A laboratory pump's sloping control face needs a printed skin that covers four keys and an infrared eye, leaves the touchscreen free to the finger, and keeps water and ethanol out. From the centre of the 57.6 × 43 mm picture, the skin lies in a recess 0.3 mm deep and 113.4 mm wide, which runs from 39.2 below to 30.7 above at the sides and arches to 40.2 in the middle, with its four corners rounded to a radius of 5 mm; the screen's glass, 69.2 × 50 mm, is centred 2.8 mm to the right and gets sealed to the skin's back by foam tape. The keys' plungers, 3.5 mm across with 0.25 mm of travel, stand at x ±47.5, y 12 and -7, with their tops 0.4 mm above the recess floor, and the eye looks through a 5 mm hole at x -47.5, y -22; 2,000 skins are needed a year.

The skin has to flex over the keys, resist ethanol and lie flush. Self-adhesive polyester 0.3 mm thick fills the recess exactly, with 0.2 mm of play round its edge.

Each key is a dome 13 mm across its top, formed hot and raised 0.7 mm. Over a plunger that stands 0.4 mm proud, this leaves 0.3 mm of air, so the resting film doesn't press the switch. The film also runs unbroken over the eye, in a shallow dome left clear of print, because a hole there would let liquid in.

Only the screen gets an opening. At 59 × 45 mm it shows the whole picture and still overlaps the glass by at least 2.3 mm all round, which is the land for the foam tape. A router cuts this window and the outline after forming.

The model, in FreeCAD:

```python
"""Overlay."""

import FreeCAD as App
import Part
from FreeCAD import Vector

SIDES = (-1, 1)
FILM = 0.3
EMBOSS = 0.7
KEY_D = 13
KEYS = [(s * 47.5, v) for s in SIDES for v in (12, -7)]
EYE, EYE_D, WINDOW = (-47.5, -22), 5, (59, 45)


def round_corners(plate, radius):
    """Rounds the upright edges of a plate."""
    return plate.makeFillet(radius, [e for e in plate.Edges if e.BoundBox.ZLength > FILM / 2])


def arched(top, shoulder, heel):
    """A symmetric face with a flat bottom, straight sides and an arched top."""
    right, left = Vector(shoulder[0], shoulder[1], 0), Vector(-shoulder[0], shoulder[1], 0)
    arch = Part.Arc(right, Vector(0, top, 0), left).toShape()
    rest = Part.makePolygon([left, Vector(-heel[0], heel[1], 0), Vector(heel[0], heel[1], 0), right])
    return Part.Face(Part.Wire([arch] + rest.Edges))


def domes(z):
    """The four embossed keys and the infrared eye, on a face at z. The film is unbroken over the eye, and left clear of print."""
    return [
        Part.makeCone(d / 2 + high, d / 2, high, Vector(at[0], at[1], z))
        for at, d, high in [*[(at, KEY_D, EMBOSS) for at in KEYS], (EYE, EYE_D, FILM)]
    ]


overlay = round_corners(arched(40, (56.5, 30.5), (56.5, -39)).extrude(Vector(0, 0, FILM)), 5)
window = Part.makeBox(WINDOW[0], WINDOW[1], FILM, Vector(-WINDOW[0] / 2, -WINDOW[1] / 2, 0))
overlay = overlay.cut(round_corners(window, 1.5))
overlay = overlay.multiFuse(domes(FILM)).removeSplitter()
overlay = overlay.cut(domes(0)).removeSplitter()

result = overlay
Part.show(result)
```
